In the base joint of a heavy robot, a motor beside the axis drives a hollow reducer through one pair of spur gears. Design the large gear.

- Datum: the flange face of the reducer's input sleeve. The sleeve has a flange 140 mm across, a spigot 96 mm across and 4 mm high, and eight M8 threads, 14 mm deep, on a 124 mm circle.
- The pinion has 25 teeth of module 2.5 (20°), from 0 to 27 mm above the datum, with its axis 156.25 mm away. The ratio is 4 to 1.
- A 61820 bearing (100 × 125 × 13) steadies the free end; its outer face lies 47 mm above the datum.
- A fixed cable tube, 80 mm across, passes through the middle.
- The chamber round the gear is 266 mm across.
- Torque 272 N m at peak, speed 750 rpm, both directions, in grease.
- Yearly need: 200.

Ratio and centre distance give 100 teeth of module 2.5, 255 mm over the tips, which leaves 5.5 mm to the chamber's wall. At 272 N m the tooth force is 272 / 0.125 = 2,180 N. On a 25 mm face that is about 80 MPa of bending, so wear decides the material: 16MnCr5, turned, hobbed and case-hardened, then ground on flanks, pilot and bearing seat.

One end has a 96 mm recess, 6 mm deep, that centres on the sleeve's spigot. Eight counterbored holes take M8 × 25 screws, whose heads sink 9 mm and leave 16 mm clamped.

The other end is a hub with a 106 mm shoulder and a 100 mm seat, 13 mm long, for the bearing. Carrying the seat on the gear itself keeps teeth and bearing on one axis. The 84 mm bore clears the still cable tube by 2 mm all round.

The model, in CadQuery:

```python
"""J1 wheel."""

import math
import cadquery as cq

SHAFT_PRESS = 0.02  # is left on the ground seat of the bearing's inner ring
CLEAR = {3: 3.4, 4: 4.5, 5: 5.5, 6: 6.6, 8: 9, 10: 11, 12: 13.5, 16: 17.5, 20: 22}


def polar(radius, angle):
    return radius * math.cos(math.radians(angle)), radius * math.sin(math.radians(angle))


def gear(module, teeth, width, backlash=0.04):
    """Spur teeth, 20 degrees, with one tooth on +x. Their flanks are ground to DIN 6 after hardening, by a gear maker; they are drawn at their finished size"""
    pitch_r, step = module * teeth / 2, 360 / teeth
    base_r, root_r, tip_r = pitch_r * math.cos(math.radians(20)), pitch_r - 1.25 * module, module * (teeth + 2) / 2
    rim = module * (teeth - 4)

    def involute(r):
        a = math.acos(min(base_r / r, 1))
        return math.degrees(math.tan(a) - a)

    def half(r):
        return math.degrees((math.pi * module - 2 * backlash) / (4 * pitch_r)) + involute(pitch_r) - involute(r)

    start = max(base_r, root_r + 0.4 * module)
    flank = [(r, half(r)) for r in (start, 0.6 * start + 0.4 * tip_r, tip_r)]
    foot = (root_r, min(half(start) + 0.07 * step, 0.46 * step))

    outline = cq.Workplane("XY").moveTo(*polar(root_r, foot[1] - step))
    for k in range(teeth):
        rise, fall = ([polar(r, k * step + side * a) for r, a in (foot, *flank)] for side in (-1, 1))
        outline = (
            outline.lineTo(*rise[0])
            .lineTo(*rise[1])
            .threePointArc(rise[2], rise[3])
            .lineTo(*fall[3])
            .threePointArc(fall[2], fall[1])
            .lineTo(*fall[0])
        )
    return outline.close().moveTo(0, 0).circle(rim / 2).extrude(width)


J1_WHEEL_MODULE, J1_WHEEL_TEETH, J1_WHEEL_WIDTH = 2.5, 100, 25
J1_BEARING = (100, 125, 13)  # 61820
J1_WHEEL_SCREWS = (8, 8, 124)  # size, count, circle

edge = 0.5
rim_r = J1_WHEEL_MODULE * (J1_WHEEL_TEETH - 4) / 2
shoulder_r, shoulder_z = 106 / 2, J1_WHEEL_WIDTH + 9
seat_r, top = (J1_BEARING[0] + SHAFT_PRESS) / 2, shoulder_z + J1_BEARING[2]
recess_r, recess_z, bore_r = 96 / 2, 6, 84 / 2

profile = [
    (rim_r, 0),
    (rim_r, J1_WHEEL_WIDTH),
    (shoulder_r, J1_WHEEL_WIDTH),
    (shoulder_r, shoulder_z - edge),
    (shoulder_r - edge, shoulder_z),
    (seat_r, shoulder_z),
    (seat_r, top - edge),
    (seat_r - edge, top),
    (bore_r + edge, top),
    (bore_r, top - edge),
    (bore_r, recess_z + edge),
    (bore_r + edge, recess_z),
    (recess_r, recess_z),
    (recess_r, edge),
    (recess_r + edge, 0),
]

wheel = (
    cq.Workplane("XZ")
    .polyline(profile)
    .close()
    .revolve(360, (0, 0), (0, 1))
    .union(gear(J1_WHEEL_MODULE, J1_WHEEL_TEETH, J1_WHEEL_WIDTH))
)

# wheel screws
size, count, circle = J1_WHEEL_SCREWS
result = (
    wheel.copyWorkplane(cq.Workplane("XY", origin=(0, 0, J1_WHEEL_WIDTH)))
    .polarArray(circle / 2, 0, 360, count)
    .cboreHole(CLEAR[size], 15, 9)
)
```
